- Job: one long side of a rectangular ceiling frame that holds a fan filter unit. 800 a year.
- Datum: y = 0 is the face that guides the unit, outward positive; x = 0 is mid-length; z = 0 is the top of the ceiling board.
- Unit: 905 x 600 mm, lowered in from above, with 9.6 mm of total play across y. The finished frame may come out 3 mm wide; 8 mm of rim must still be supported.
- Ceiling: cut-out edge at y = 5.2. Bear on at least 25 mm of the board, also with the frame 3 mm narrow and shifted 5.2 mm inward. Stay inside y = 50 and above z = -42.
- End rails: square to this one, guide faces at x = ±457.2. They adopt the section and end details chosen here. The corners must end up airtight, with the seat level across them.
- Load: 175 N down, spread over 905 mm; four times that without set.
- Mass: 1.2 kg at most.
- Cleanroom air, isopropanol wipes, no shedding.

The unit sits inside the cut-out and the load must land on top of the board, so the rail is a Z: ledge, wall and flange from one strip.

- **Ledge, 22.2 mm:** with 9.6 mm of play and 3 mm of error, 9.6 mm still lies under the rim.
- **Flange, 38.1 mm beyond the wall:** it keeps more than 25 mm on the board when the frame shifts.
- **Sheet, 1.5 mm stainless steel 304:** it needs no coating. The rail weighs about 1.05 kg; 2 mm sheet would take it to 1.4 kg. At 700 N the wall sees 700 / 905 x 23.0 / 0.375 = 47 MPa, against a yield of 205 MPa.
- **Ends:** 45 degree mitres, for welding. A tab 10 mm high at mid-height of each wall end enters a notch in the end rail, sets the seat's level and melts into the seam.

The blank is laser-cut, then bent twice on a press brake. The 2.4 mm inside radius suits bends along the rolling direction.

The part in FreeCAD (millimetres):

```python
"""Long rail. Here z = 0 is the underside of the ledge; the top of the ceiling board is at z = 36.6."""

import math

import FreeCAD as App
import Part
from FreeCAD import Vector

INCH = 25.4
POCKET_LENGTH = 36 * INCH  # imperial 2 x 3 ft ceiling grid module
DEPTH = 1.5 * INCH
FLANGE = 1.5 * INCH  # outward from the wall; lies on the ceiling
LEDGE = 7 / 8 * INCH  # inward from the wall; seat of the FFU's gasket
SHEET = 1.5  # 16 gauge, bought with a No. 4 grain that runs along each rail
BEND_RADIUS = 2.4  # inside; over 1.5 x the sheet, as the bends lie along the grain
MITRE = 45
TAB = 10  # pilots one wall on the next and melts into the corner seam
RIM = SHEET + FLANGE  # from the pocket to the flange's edge
LONG_TABS = [((DEPTH - TAB) / 2, (DEPTH + TAB) / 2)]
span = POCKET_LENGTH
tabs = LONG_TABS
OUTER_RADIUS = BEND_RADIUS + SHEET


# Mitres through the pocket's corners
def half_length(y):
    """Half the length of the pocket-side skin at y."""
    return span / 2 + y * math.tan(math.radians(MITRE))


def flat(y_low, y_high, z):
    """Level strip of sheet with mitred ends, its underside at z."""
    low, high = half_length(y_low), half_length(y_high)
    outline = Part.makePolygon([
        Vector(-low, y_low, z), Vector(low, y_low, z),
        Vector(high, y_high, z), Vector(-high, y_high, z),
        Vector(-low, y_low, z),
    ])
    return Part.Face(outline).extrude(Vector(0, 0, SHEET))


# Ends square to the sheet: each seam is shut on the pocket side;
# the weld that fills the V behind each bend is left undrawn
def bend(y, z, skin, back, start):
    """Quarter bend about (y, z), from the pocket-side radius skin to back."""
    def point(x, radius, angle):
        a = math.radians(angle)
        return Vector(x, y + radius * math.cos(a), z + radius * math.sin(a))

    end = start + 90
    x = span / 2 + RIM
    skin_arc = [point(-x, skin, a) for a in (start, start + 45, end)]
    back_arc = [point(-x, back, a) for a in (end, start + 45, start)]
    profile = Part.Wire([
        Part.Arc(*skin_arc).toShape(),
        Part.LineSegment(skin_arc[-1], back_arc[0]).toShape(),
        Part.Arc(*back_arc).toShape(),
        Part.LineSegment(back_arc[-1], skin_arc[0]).toShape(),
    ])
    blank = Part.Face(profile).extrude(Vector(2 * x, 0, 0))

    # The end's rulings run radially from the mitred edge of the skin
    angles = list(range(start - 10, end + 11, 5))
    rails = []
    for radius in (BEND_RADIUS / 2, OUTER_RADIUS + SHEET):
        points = [point(half_length(point(0, skin, a).y), radius, a) for a in angles]
        curve = Part.BSplineCurve()
        curve.interpolate(Points=points, Parameters=[float(a) for a in angles])
        rails.append(curve.toShape())
    waste = Part.makeRuledSurface(rails[0], rails[1]).extrude(Vector(2 * RIM, 0, 0))
    return blank.cut(waste).cut(waste.mirror(Vector(0, 0, 0), Vector(1, 0, 0)))


# Z section: ledge, wall and flange
ledge = flat(-LEDGE, -BEND_RADIUS, 0)
ledge_bend = bend(-BEND_RADIUS, OUTER_RADIUS, BEND_RADIUS, OUTER_RADIUS, -90)
wall = Part.makeBox(span, SHEET, DEPTH - 2 * OUTER_RADIUS,
                    Vector(-span / 2, 0, OUTER_RADIUS))
flange_bend = bend(OUTER_RADIUS, DEPTH - OUTER_RADIUS, OUTER_RADIUS, BEND_RADIUS, 90)
flange = flat(OUTER_RADIUS, RIM, DEPTH - SHEET)

# Tabs lap the end of the next wall, flush with its outside
for low, high in tabs:
    wall = wall.fuse(Part.makeBox(span + 2 * SHEET, SHEET, high - low,
                                  Vector(-span / 2 - SHEET, 0, low)))

result = wall.multiFuse([ledge, ledge_bend, flange_bend, flange]).removeSplitter()
Part.show(result)
```
